In a small quadcopter, four 2 mm screws pull a nylon cover down toward a nylon frame. Two circuit boards sit between them, one in soft silicone grommets. A distance piece round each screw must take the clamping force, so that the grommets don't. It also guides the boards during assembly.

- Datum: the floor of a 3.2 mm seat in the frame. The matching seat floor in the cover lies 14.2 mm above it.
- The screw runs up the axis. Its hole is 2.3 mm in the frame and 1.7 mm in the cover, where a countersink opens it to 2.4 mm at the seat's floor.
- One board slides over the piece with a 3.2 mm hole. The grommet has a 2.9 mm bore and should grip lightly.
- Two nylon spacers, each 3 mm high with a 3.2 mm bore, also sit round the piece: one between the grommet and the upper board, one between that board and the cover.
- The screw is tightened to 0.03 N m, about 75 N of pull.
- Falls on the cover also pass through it.
- 200 are needed a year.

An outside diameter of 3 mm suits every neighbour: 0.1 mm clearance all round in the seats, the board and the spacers, and 0.1 mm of grip in the grommet's bore. A 0.4 mm wall leaves a 2.2 mm bore for the screw.

The wall's section is π x 2.6 x 0.4 = 3.3 mm², so 75 N gives 23 MPa. Aluminium 6061-T6 carries that easily and stays light. The nylon is the weaker side: round the frame's 2.3 mm hole the tube bears on 2.9 mm², or 26 MPa, and round the 2.4 mm countersink in the cover on only 2.5 mm², or 29 MPa. A 0.3 mm wall would bring the frame's side up to 29 MPa too.

The piece is plain drawn tube, sawn to 14.2 mm against a stop. The length is what matters, since it sets how far the grommets are squeezed, and all four must match so that the cover sits level.

The part in build123d (millimetres):

```python
"""Stack pillar."""

from build123d import *

STRAP_T = 1
BATTERY_H = 11
PAD_T = 1.5
FRAME_T = 4
CONTROLLER_T = 1
VIDEO_T = 1.2
GROMMET_LIP = 2.3
SPACER_H = 3
PILLAR_D = 3
PILLAR_WALL = 0.4
PILLAR_FOOT = 0.8
PILLAR_HEAD = 0.6
BATTERY_Z = 2 * STRAP_T
FRAME_Z = BATTERY_Z + BATTERY_H + PAD_T
FRAME_TOP = FRAME_Z + FRAME_T
GROMMET_H = 2 * GROMMET_LIP + CONTROLLER_T
VIDEO_Z = FRAME_TOP + GROMMET_H + SPACER_H
CANOPY_Z = VIDEO_Z + VIDEO_T + SPACER_H
PILLAR_L = PILLAR_FOOT + CANOPY_Z - FRAME_TOP + PILLAR_HEAD

with BuildPart() as pillar:
    with BuildSketch():
        Circle(PILLAR_D / 2)
        Circle(PILLAR_D / 2 - PILLAR_WALL, mode=Mode.SUBTRACT)
    extrude(amount=PILLAR_L)

result = pillar.part
```
